This key couples a press's shaft to its flywheel for one turn. It lies in a 20 mm bed whose axis is 27.5 mm below the shaft's. A spring of about 50 N rolls it 40 degrees into the clutch ring. A latch rolls it back flush by a tail.

Along the shaft, from the brake drum's pocket floor:
- 0 to 10: a cam beside the tail's path
- 12 to 22: the latch
- 23 to 64.5 and 103.5 to 145: collars that enclose the key
- 65 to 103: the ring, 59 mm bore, with 20.4 mm round grooves

The shaft is 55 mm thick and ends at 144. Seen from the front it turns clockwise. The latch's tip stands 14 mm right of its axis and 65 below. The spring hooks on a 4 mm pin in the tail.

Torque reaches an estimated 1000 N m, 2,000 times a day, in grease. Make 200 a year.

The same round bar must vanish into the shaft and, turned by 40 degrees, drive it. Over 39 mm, just more than the ring's length, its flank is cut to the shaft's own radius of 27.5 mm. Flush, it clears the ring's bore by 2 mm. Rolled in, its edge stands 4 mm deep in a groove. There 1000 N m at 31.5 mm radius press with 32 kN, or about 220 MPa. So it is hardened 42CrMo4, ground to 19.9 mm to turn freely in its bed.

The tail is one piece with the shank, as a joint would take each blow. It reaches 50 mm from the key's axis and overlaps the latch's tip by 10. The blank is cut from rolled plate with the grain along the shank, then turned and milled.

The tail is 11.8 mm thick and starts 1 mm behind the cam. A heel of 12 mm diameter runs on to the drum's floor. Heel and collar hold the key endways, with 0.2 mm at each side.

The part in CadQuery (millimetres):

```python
"""Rolling key, as it lies flush. The origin is on its axis at the tail's front face, 11 mm behind the drum's floor; Y runs rearward along the shaft, Z up."""

import cadquery as cq

END_PLAY = 0.2
BROKEN, BEVEL = 0.5, 1  # edges of cut pieces
CLUTCH_SEAT_D = 55
FLY_Y0 = 318
FLY_Y1 = 420
COLLAR_L = 41.5
COLLAR_Y0, COLLAR_Y1 = FLY_Y0 - 10, FLY_Y1 + 10
ROLL_D = 20
ROLL_Y0 = 296
ROLL_Y1 = 425
ROLL_PLAY = 0.1
ROLL_AT = (0, -CLUTCH_SEAT_D / 2)
ROLL_L, ROLL_HUB_D, ROLL_TAIL_T = ROLL_Y1 - ROLL_Y0, 19, COLLAR_Y0 - ROLL_Y0 - END_PLAY
ROLL_NECK_D, ROLL_NECK_L, ROLL_HEEL_D = 18.8, 4, 12  # its heel bears on the brake drum, its tail on the collar
ROLL_FLANK, ROLL_CORNER_R = (COLLAR_Y0 + COLLAR_L - ROLL_Y0, COLLAR_Y1 - COLLAR_L - ROLL_Y0), 1
ROLL_TAIL = [(-6, -7), (12.2, -31, 8), (16.9, -47.5, 1), (25, -40, 3), (27, -26, 15), (9, 2)]  # from the key's axis; its end is backed off, so that a latch that meets it rolls the key in
ROLL_PIN = (11.5, -17.5)
SPRING_PIN_D = 4
DRUM_POCKET_Y = 285
ROLL_HEEL_L = ROLL_Y0 - DRUM_POCKET_Y - END_PLAY


def outline(corners):
    """A face through the corners, rounded where a corner says so."""
    points = [c[:2] for c in corners]
    face = cq.Sketch().polygon(points + points[:1])
    for u, v, radius in (c for c in corners if len(c) == 3):
        face = face.vertices(cq.selectors.NearestToPointSelector((u, v, 0))).fillet(radius).reset()
    return face


def turned(profile):
    """A profile of (radius, place along Y), revolved."""
    return profile.revolve(360, (0, 0, 0), (0, 1, 0))


def rolling_key_tail(thickness):
    hub = cq.Workplane("XZ").circle(ROLL_HUB_D / 2).extrude(-thickness)
    return hub.union(cq.Workplane("XZ").placeSketch(outline(ROLL_TAIL)).extrude(-thickness))


r, neck, heel, shank_y = (ROLL_D - ROLL_PLAY) / 2, ROLL_NECK_D / 2, ROLL_HEEL_D / 2, ROLL_TAIL_T + ROLL_NECK_L

body = turned(
    cq.Workplane("XY")
    .moveTo(0, -ROLL_HEEL_L)
    .lineTo(heel - BROKEN, -ROLL_HEEL_L)
    .lineTo(heel, -ROLL_HEEL_L + BROKEN)
    .lineTo(heel, -ROLL_CORNER_R)
    .tangentArcPoint((heel + ROLL_CORNER_R, 0), relative=False)
    .lineTo(neck, 0)
    .lineTo(neck, ROLL_TAIL_T + ROLL_CORNER_R)
    .lineTo(r, ROLL_TAIL_T + ROLL_CORNER_R)
    .lineTo(r, ROLL_L - BEVEL)
    .lineTo(r - BEVEL, ROLL_L)
    .lineTo(0, ROLL_L)
    .close()
)

# relief for the grinding wheel
relief = turned(
    cq.Workplane("XY")
    .moveTo(CLUTCH_SEAT_D, ROLL_TAIL_T)
    .lineTo(neck + ROLL_CORNER_R, ROLL_TAIL_T)
    .tangentArcPoint((neck, ROLL_TAIL_T + ROLL_CORNER_R), relative=False)
    .lineTo(neck, shank_y - ROLL_NECK_L / 2)
    .lineTo(r, shank_y)
    .lineTo(CLUTCH_SEAT_D, shank_y)
    .close()
)

# inside the clutch ring it lies flush with the shaft
flank = (
    turned(
        cq.Workplane("XY")
        .moveTo(CLUTCH_SEAT_D * 3 / 4, sum(ROLL_FLANK) / 2)
        .rect(CLUTCH_SEAT_D / 2, ROLL_FLANK[1] - ROLL_FLANK[0])
    )
    .edges("%CIRCLE")
    .fillet(ROLL_CORNER_R)
    .translate((0, 0, -ROLL_AT[1]))
)

pin_hole = cq.Workplane("XZ").moveTo(*ROLL_PIN).circle(SPRING_PIN_D / 2).extrude(-ROLL_TAIL_T)

result = (
    rolling_key_tail(ROLL_TAIL_T + ROLL_CORNER_R)
    .union(body)
    .cut(relief)
    .cut(flank)
    .cut(pin_hole)
)
```
